This plate closes the right side of a cargo robot's hull and passes two wheel axles and a mast's cables. Take y along the robot from its middle and z from the ground. The folded floor and ends that it covers have outer corners at (±400, 215), (±450, 255), (±478, 350) and (±450, 407), the first three rounded at 7 mm. At y ±365, z 320, a bearing carrier with an 85 mm spigot and a 120 mm flange seats from outside. Its six M8 screws, on a 102 mm circle from level, thread into a ring of 128 mm behind the plate, which also centres the spigot. A knock on a wheel puts 6.9 kN on a carrier. The mast's foot has four M8 screws on an 80 mm square round y 88, z 350, which thread into closed nuts welded behind the plate, and its cables pass a rubber seal at z 378 made for a 24 mm hole in a 3 mm panel. Rain and hosing reach the outside; people handle the edges. We build 300 a year.

The outline repeats the folded floor and ends, so the plate covers their edges and is welded round the outside. It is laser-cut from 3 mm sheet, the thickness the cable seal needs. S355 gives the wheel loads a yield of 355 MPa at that thickness, where S235 gives 235.

The axle holes are 86 mm, half a millimetre clear all round the spigot. The ring behind does the locating, so a laser-cut edge is good enough here and the plate can't fight the fit. The carrier screws pass 9 mm holes for the same reason.

The ring's edge stays 23 mm below the plate's top, which leaves room for its weld. The mast's four holes are 9 mm and the seal's hole 24 mm. The outer edge is broken by 0.3 mm before welding, because hands meet it and powder coat is thin on a sharp corner.

The model, in build123d:

```python
"""Right side plate. x is the robot's y and y its z; z = 0 is the outer face."""

import math
from build123d import *

WHEELBASE = 730
TYRE_D = 640
AXLE_Y, AXLE_Z = WHEELBASE / 2, TYRE_D / 2
FLOOR_Z = 215
TOP_Z = 410
SHEET, BEND_R = 3, 4
EDGE_BREAK = 0.3  # chamfer round the outer face, where hands meet it
EAVE_Z = TOP_Z - SHEET
NOSE = [(400, FLOOR_Z), (450, 255), (478, 350), (450, EAVE_Z)]  # outer corners (y, z); the rear end repeats the front
CLEAR = {3: 3.4, 4: 4.5, 5: 5.5, 6: 6.6, 8: 9, 10: 11, 12: 13.5, 16: 17.5}  # clearance holes by screw
EDGE = 0.5
CARRIER_PCD = 102
CARRIER_SCREW = 8
CARRIER_BOLTS = 6
SPIGOT_D = 85
MAST_Y = 88
FOOT_Z = 350
FOOT_BOLTS = 80
DUCT_D = 24
DUCT_Z = 378


def grid(width, height, x=0, y=0):
    """The four corners of a hole pattern."""
    return [(x + i * width / 2, y + j * height / 2) for i in (-1, 1) for j in (-1, 1)]


def circle(pcd, count=4, start=0):
    return [(pcd / 2 * math.cos(a), pcd / 2 * math.sin(a)) for a in (math.radians(start + 360 * k / count) for k in range(count))]


TUB_LINE = [(-y, z) for y, z in NOSE[::-1]] + NOSE
CARRIER_HOLES = circle(CARRIER_PCD, CARRIER_BOLTS)


def holes(points, d):
    """Round holes in the sketch that is being drawn."""
    with Locations(*points):
        Circle(d / 2, mode=Mode.SUBTRACT)


def hull_outline():
    """The hull from the side, with its origin on the ground."""
    with BuildSketch() as outline:
        with BuildLine():
            FilletPolyline(*TUB_LINE, radius=BEND_R + SHEET)
            Line(TUB_LINE[-1], TUB_LINE[0])
        make_face()
    return outline.sketch


mast = True

with BuildPart() as plate:
    with BuildSketch():
        add(hull_outline())
        for y in (-AXLE_Y, AXLE_Y):
            holes([(y, AXLE_Z)], SPIGOT_D + 2 * EDGE)
            holes([(y + u, AXLE_Z + v) for u, v in CARRIER_HOLES], CLEAR[CARRIER_SCREW])
        if mast:
            holes(grid(FOOT_BOLTS, FOOT_BOLTS, MAST_Y, FOOT_Z), CLEAR[8])
            holes([(MAST_Y, DUCT_Z)], DUCT_D)
    extrude(amount=SHEET)
    chamfer(plate.faces().sort_by(Axis.Z)[0].outer_wire().edges(), EDGE_BREAK)

result = plate.part
```
